If the bumpers of a sliding arm ever fail, something must still keep its carriage on the rail. The rail is 20 mm wide and 17.5 mm high, fixed to the side of a beam, and has an M8 thread 10 mm from its front end, which begins 8.5 mm below its top. With the bumpers fully squeezed, the carriage comes to 28 mm from that end. Its grease nipple, 24 mm out from the rail's base, comes to 19 mm. Behind it follows a side plate that lies 30 to 42 mm out from the base. None of these may touch in normal work. The drive can push with 450 N. One per machine, 150 a year.

The part is a block 30 mm long that straddles the rail and is held by one M8 screw into the rail's own thread. Its slot is 20.2 mm wide, so the rail's flanks keep it from turning on that single screw. It bears on the rail's top and stays 0.5 mm clear of the beam.

The face towards the carriage lies 23 mm from the rail's end, which leaves 5 mm to the carriage. The nipple reaches further, so it gets a 9 mm pocket, 4.5 mm deep.

The block stands 47 mm out from the rail's base, so that it is in the way of the side plate as well as the carriage. That height also sinks the screw head by 11 mm.

It is milled from 6061-T6 and anodised black.

The model, in build123d:

```python
"""Rail stop. Straddles the rail beyond the bumpers' stroke, and keeps the carriages on it; it is screwed down into the first hole.
x runs out from the rail's base. y = 0 is the face towards the carriage, and the rail's front end lies at y = -23. z = 0 is the rail's middle."""

from collections import namedtuple
from build123d import *

LEFT = Vector(-1, 0, 0)
FRONT = Vector(0, -1, 0)
REACH_TRAVEL = 450
OVERRUN = 5  # from each end of a slide's travel to its buffer
Rail = namedtuple("Rail", "w h waist screw hole head sink top gap wide body steel long along across deep")
RAIL_20 = Rail(20, 17.5, 14.6, 5, 6, 9.5, 8.5, 30, 4.6, 63, 42, 50.5, 77.5, 40, 53, 10)  # HGW20CC
RAIL_PITCH = 60
REACH_RAIL_FRONT = -350
REACH_RAIL_END = 10
CARRIAGE_Y = 224
CARRIAGE_L = 152
CLEARANCE = {3: 3.4, 4: 4.5, 5: 5.5, 6: 6.6, 8: 9, 10: 11, 12: 13.5}
COUNTERBORE = {3: 6, 4: 7.5, 5: 9, 6: 11, 8: 14, 10: 18}
CLINCH_HOLE = {3: 4.2, 4: 5.4}
RIVET_HOLE = {3: 5, 4: 6, 5: 7}
Holes = namedtuple("Holes", "kind d way depth points sink pitch", defaults=(0, 0))


def clear(m, way, depth, points, sink=0):
    """Through holes for screws of size m, counterbored by sink."""
    return Holes("clear", m, way, depth, points, sink)


def plain(d, way, depth, points):
    return Holes("plain", d, way, depth, points)


def hole_size(h):
    return {"clear": CLEARANCE, "countersunk": CLEARANCE, "clinched": CLINCH_HOLE, "riveted": RIVET_HOLE}.get(h.kind, {}).get(h.d, h.d)


def countersink(h):
    return 2.24 * h.d if h.kind == "countersunk" else hole_size(h) + 1 if h.kind == "riveted" else 0


def frame(origin, z, x=None):
    return Location(Plane(origin=origin, x_dir=x, z_dir=z))


def block(x0, x1, y0, y1, z0, z1, mode=Mode.ADD):
    with Locations(((x0 + x1) / 2, (y0 + y1) / 2, (z0 + z1) / 2)):
        Box(abs(x1 - x0), abs(y1 - y0), abs(z1 - z0), mode=mode)


def rods(d, way, length, points, mode=Mode.ADD):
    with Locations(*[frame(p, way) for p in points]):
        Cylinder(d / 2, length, align=(Align.CENTER, Align.CENTER, Align.MIN), mode=mode)


def drill(holes):
    for h in holes.values():
        rods(hole_size(h), h.way, h.depth, h.points, Mode.SUBTRACT)
        if h.kind == "tapped":  # the tap drill goes three pitches further
            rods(h.d - h.pitch, h.way, h.depth + 3 * h.pitch, h.points, Mode.SUBTRACT)
        if h.sink:
            rods(COUNTERBORE[h.d], h.way, h.sink, h.points, Mode.SUBTRACT)
        if countersink(h):
            with Locations(*[frame(p, h.way) for p in h.points]):
                Cone(countersink(h) / 2, h.d / 2, (countersink(h) - h.d) / 2, align=(Align.CENTER, Align.CENTER, Align.MIN), mode=Mode.SUBTRACT)


NIPPLE_DOWN = 6  # from a carriage's top to its grease nipple
REACH_RAIL_HOLES = [REACH_RAIL_FRONT + REACH_RAIL_END + RAIL_PITCH * k for k in range(12)]
REACH_CRUSH = 10
STOP_L, STOP_H, STOP_OUT, STOP_PLAY = 30, 42, 47, 0.1
STOP_Y = CARRIAGE_Y - CARRIAGE_L / 2 - REACH_TRAVEL - OVERRUN - 2 * REACH_CRUSH
STOP_SLOT = (RAIL_20.h, RAIL_20.w / 2 + STOP_PLAY)
RAIL_STOP_HOLES = {
    "screw": clear(8, LEFT, STOP_OUT - STOP_SLOT[0], [(STOP_OUT, REACH_RAIL_HOLES[0] - STOP_Y, 0)], sink=11),
    "nipple": plain(9, FRONT, 4.5, [(RAIL_20.top - NIPPLE_DOWN, 0, 0)])}

with BuildPart() as stop:
    block(0.5, STOP_OUT, -STOP_L, 0, -STOP_H / 2, STOP_H / 2)
    block(0, STOP_SLOT[0], -STOP_L, 0, -STOP_SLOT[1], STOP_SLOT[1], Mode.SUBTRACT)
    drill(RAIL_STOP_HOLES)

result = stop.part
```
